Cement slurry is pumped into a hollow steel floor tile lying face down, through a hole in its back; air leaves by a second hole. Each hole is then closed by this part, for good.

- Hole: 16 mm, punched in 1.2 mm sheet.
- Pressed in by thumb while the cement is wet, from one side only.
- It must not fall out or let crumbs through when the tile is turned over and carried.
- In use a steel plate lies 7 mm below the tile's back.
- Inside, at least 20 mm of depth is free.
- Two a tile, 400,000 a year, at the lowest cost.

A snap-in cup in LDPE needs no tool and no glue, and the soft plastic lets its bead pass the hole. The bead stands 0.4 mm proud of the 16 mm neck. Behind it a 1.5 mm groove takes the 1.2 mm sheet with 0.3 mm to spare for burr and paint.

The tip tapers to 15 mm, so it finds the hole by itself, and its closed end keeps the cement in. The flange is 20 mm wide and covers the hole's edge by 2 mm all round. It is 1.2 mm thick, so nearly 6 mm stay free below.

Injection moulding makes it. The closed end and the flange are 1.2 mm thick. The side wall is 1.3 to 1.4 mm at the neck, 1.9 mm at the bead and about 1.5 mm near the tip, and the hollow widens towards its open end to release the core. The groove under the bead needs two slides.

The part in OpenSCAD (millimetres):

```openscad
// Fill plug, the way up it has in use. A cup with a flange under the tile's back (z = 0) and a bead that snaps in behind the sheet.

$fn = 96;

PAN_T = 1.2;
FILL_D = 16;
PLUG_FLANGE = 20;
PLUG_H = 6;
PLUG_WALL = 1.2;
PLUG_TIP = 15;
PLUG_BEAD = 0.4;
PLUG_LAND = 0.5;
PLUG_GROOVE = PAN_T + 0.3;

neck = FILL_D / 2;
bead = FILL_D / 2 + PLUG_BEAD;
tip = PLUG_TIP / 2;

// slopes of the cup's walls, and the tangent lengths of the rounds at its tip
outer = atan2(PLUG_H - PLUG_GROOVE - PLUG_LAND, bead - tip);
inner = atan2(PLUG_H, neck - tip);
outer_t = PLUG_WALL * tan(outer / 2);
inner_t = PLUG_WALL / 2 * tan(inner / 2);

// points of an arc about c, from angle a to angle b
function arc(c, r, a, b, n = $fn / 4) =
    [for (i = [0 : n]) let (t = a + (b - a) * i / n) c + r * [cos(t), sin(t)]];

module plug() {
    rotate_extrude()
        polygon(concat(
            [
                [neck - PLUG_WALL, -PLUG_WALL],
                [PLUG_FLANGE / 2, -PLUG_WALL],
                [PLUG_FLANGE / 2, 0],
                [neck, 0],
                [neck, PLUG_GROOVE],
                [bead, PLUG_GROOVE],
                [bead, PLUG_GROOVE + PLUG_LAND]
            ],
            arc([tip - outer_t, PLUG_H - PLUG_WALL], PLUG_WALL, 90 - outer, 90),
            [
                [0, PLUG_H],
                [0, PLUG_H - PLUG_WALL]
            ],
            arc([tip - PLUG_WALL - inner_t, PLUG_H - PLUG_WALL * 1.5], PLUG_WALL / 2, 90, 90 - inner)
        ));
}

plug();
```
